Ten countersunk M3 screws sit round a robot arm's coupling, in a recessed seat Ø84.6 and 10 mm wide that is open at the socket's mouth. Their heads are 6.8 mm across, centred 6 mm from the mouth. A small dowel slot also opens there. Something has to cover all of this against dust, splashes and fingers, stay put with nothing to fasten it, and come off by hand when a dealer takes the coupling apart. The surface beside the seat is Ø86 on two couplings and Ø87 on the third. Oil and grease may reach it. An O-ring deeper inside does the real sealing. 6,000 a year.

A plain elastic band does the whole job. It is moulded in NBR, which stands up to oil and grease, with a bore of Ø83.6. On its Ø84.6 seat it is stretched by 1.2%, enough to hold it and little enough to roll off by hand.

It is as wide as the seat, 10 mm. The screw heads lie between 2.6 and 9.4 mm from the mouth, so all are covered, and so is the dowel slot.

The thickness is 1.8 mm in a seat 0.7 or 1.2 mm deep. The band therefore stands about 1.1 or 0.6 mm proud of the surface beside it, which gives fingers a grip. Its outer edges are rounded by 0.5 mm.

The part in build123d (millimetres):

```python
"""Flat ring 2."""

from collections import namedtuple
from build123d import *

RATIO = 101  # flexspline held (200 teeth), circular spline out (202)
GEAR_EFFICIENCY = 0.8
SEAM_GAP = 1.2
REBATE, BAND_T, BAND_STRETCH = 1.2, 1.8, 0.5  # a flat ring is drawn as moulded, smaller than its seat
NOSE_STEP = 1.5
NOSE_L = 4
NOSE_SPARE = 0.3
BRIM_T = 2
RACE_STEP = 0.5
WINDING = 3
PILOT = 1.5
SHIELD_LIP = 1
HUB_L = 8
STAR_T = 1.2
SPACER_T = 1.5
CLUTCH_SPRING_L = 1.5
CLUTCH_SPRING_FREE = 2.5
FRICTION_T = 0.8
NUT_FLANGE = 2
NUT_SKIRT = CLUTCH_SPRING_FREE - CLUTCH_SPRING_L + 0.2  # the nut reaches this far over the land, which so holds all discs while the spring is free
BOARD_T, BOARD_ROOM, PLATE_T, ENCODER_GAP, READER = 1.6, 6, 2, 0.5, (3, 3, 1)
RING_T = 1.2
TUBE_STEP = 0.5
TUBE_COLLAR = 1
ROD_D = 2
PIN_L = 6.5
PIN_CLEAR = 0.4
PIN_BOSS_R = 5
WINDOW_R = 8
POST_ANGLES = (60, 180, 300)  # standoffs and cap screws, from the side port
Plug = namedtuple("Plug", "piece sold_as size pitch lying pegs", defaults=[None])
POWER_PLUG = Plug("Power plug", "2-pin keyed angle socket with plug XT30, 15 A, 30 A peak", (10.2, 25, 5.2), 5, True, (5, -10.75, 1.9))
LARGE_MOTOR_PLUG = Plug("Large motor plug", "3-pin keyed angle socket with latching plug, pitch 2.5, 7 A", (8.5, 17.5, 5), 2.5, True, (5, -0.5, 1.7))


class JointSize:
    """One of the three joint modules. Z runs along the joint's axis toward the cap, X along the side port."""

    def __init__(s, **sizes):
        vars(s).update(sizes)
        s.z_face = -s.seam + SEAM_GAP  # the housing's end
        s.socket_l = s.screw_at + 4
        s.socket_deep = s.socket_l + NOSE_L + NOSE_SPARE
        s.z_spigot = -s.seam - s.socket_l  # where the output flange stops on its socket's ledge
        s.z_seal = s.z_face + 0.5
        s.z_spline = s.z_face + s.bearing_w
        s.z_race = s.z_spline + s.spline_w
        s.z_brim = s.z_race + RACE_STEP + s.race_w
        s.z_shoulder = s.z_brim + BRIM_T
        s.z_floor = s.z_shoulder + s.bulkhead
        s.z_stator = s.z_floor + WINDING + 1
        s.z_shield = s.z_stator + s.stack + WINDING + 2
        s.z_front = s.z_spline - s.bearing_w  # the two shaft bearings
        s.z_rear = s.z_shield - PILOT + SHIELD_LIP
        s.z_spacer = s.z_rear + s.bearing_w
        s.z_star = s.z_spacer + SPACER_T + CLUTCH_SPRING_L + FRICTION_T
        s.z_nut = s.z_star + STAR_T + FRICTION_T
        s.z_land = s.z_nut + NUT_SKIRT  # the shoulder that the nut is drawn down on
        s.z_pin = s.z_star - PIN_CLEAR  # the brake pin's top, when it is held down
        s.z_hub = s.z_pin - 0.2
        s.z_guide = s.z_pin - PIN_L - PIN_CLEAR  # the floor of its bore
        s.z_ring = s.z_nut + NUT_FLANGE  # motor encoder
        s.z_board = s.z_ring + RING_T + ENCODER_GAP + READER[2]
        s.z_parts = s.z_board + BOARD_T
        s.z_disc = s.z_parts + READER[2] + ENCODER_GAP  # output encoder
        s.z_plate = s.z_parts + BOARD_ROOM
        s.z_boss = s.z_plate + PLATE_T + s.top_standoff
        s.z_window = s.z_floor + WINDOW_R + 6
        s.z_generator = s.z_spline + 0.5
        s.z_collar = s.z_spline + HUB_L
        s.z_key = s.z_spline + HUB_L / 2
        s.z_grommet = s.z_spigot - TUBE_COLLAR
        s.socket_r = s.r - s.socket_wall
        s.nose_r = s.socket_r - NOSE_STEP
        s.sleeve_r = s.stator_r + 3
        s.disc_r = s.r - 3.8  # end shield, board and heat-sink plate
        s.seat_r = s.journal_r + 1  # the shaft under wave generator and rotor
        s.collar_r = s.seat_r + 1.5  # the shaft under its seal
        s.hollow_r = s.tube_r + TUBE_STEP + 0.25  # the shaft's bore
        s.land_r = s.journal_r - 0.05  # the shaft under the clutch
        s.nut_m = 2 * s.tube_r + 4
        s.clutch_r = s.bearing_r - 2
        s.hub_r = s.bearing_r + 2
        s.star_r = s.bearing_r + PIN_BOSS_R  # the teeth reach to the brake pin's axis
        s.solenoid_r = s.star_r + ROD_D / 2 + 0.5
        s.lead_r = s.stator_r - 2.7
        s.wire_r = s.r - 6  # where the wires rise past end shield and board
        s.riser_r = s.disc_r - 0.7  # and where the motor's leads do
        s.encoder_r = s.tube_r + 6
        s.nut_r = s.encoder_r + 1
        s.reader_r = s.tube_r + 4.8
        s.bridge_r = s.encoder_r + 8.2
        s.clip_r = s.tube_r + 3.5
        s.amps = round(s.torque / (RATIO * GEAR_EFFICIENCY * s.nm_per_amp), 1)
        s.gear_angles = [(k + 0.5) * 360 / s.gear_n + POST_ANGLES[0] for k in range(s.gear_n)]
        s.output_angles = [k * 360 / s.coupling_n for k in range(s.coupling_n)]


SIZE_2 = JointSize(name="2", r=43.5, seam=54, port=65.8, rim=42.5, top=60, crown=7, band=10, post_r=36.7,
                   socket_wall=4, coupling_m=3, coupling_l=8, coupling_n=10, screw_at=6, m=3, gear_n=9, gear_l=25, output_l=25,
                   gear="17, high-torque", gear_r=40, gear_circle=37, race_r=31.5, vee=2, spline_r=30, spline_circle=27, spline_w=6.5, flex_r=22, race_w=17,
                   bulkhead=6.5, gland_r=16, stator_r=30, rotor_r=18, stack=22, bearing=6804, journal_r=10, bearing_r=16, bearing_w=7,
                   preload=80, tube_r=7, land_lead=0.4, teeth=4, clutch_newtons=170, top_standoff=10, torque=56, rated=40, speed=180, nm_per_amp=0.125,
                   port_plug=POWER_PLUG, tube_plug=POWER_PLUG, motor_plug=LARGE_MOTOR_PLUG, wire_way=12,
                   grams={"stator": 335, "rotor": 104, "flexspline": 47, "outer race": 235, "inner race": 197, "spline": 62, "generator": 54})


def half_section(*corners):
    """The sketch that is revolved about Z. A corner is (r, z), (r, z, chamfer) or (r, z, 0, fillet)."""
    with BuildSketch(Plane.XZ, mode=Mode.PRIVATE) as section:
        with BuildLine():
            Polyline([c[:2] for c in corners], close=True)
        make_face()
        for r, z, *edge in corners:
            corner = section.vertices().sort_by_distance((r, z, 0))[0]
            if len(edge) == 1:
                chamfer(corner, edge[0])
            elif edge:
                fillet(corner, edge[1])
    return section.sketch


def ring_section(inner, outer, z, high, *edge):
    return half_section((inner, z), (outer, z, *edge), (outer, z + high, *edge), (inner, z + high))


s = SIZE_2

inner = s.r - REBATE - BAND_STRETCH
with BuildPart() as ring:
    revolve(ring_section(inner, inner + BAND_T, -s.band, s.band, 0, 0.5), Axis.Z)

result = ring.part
```
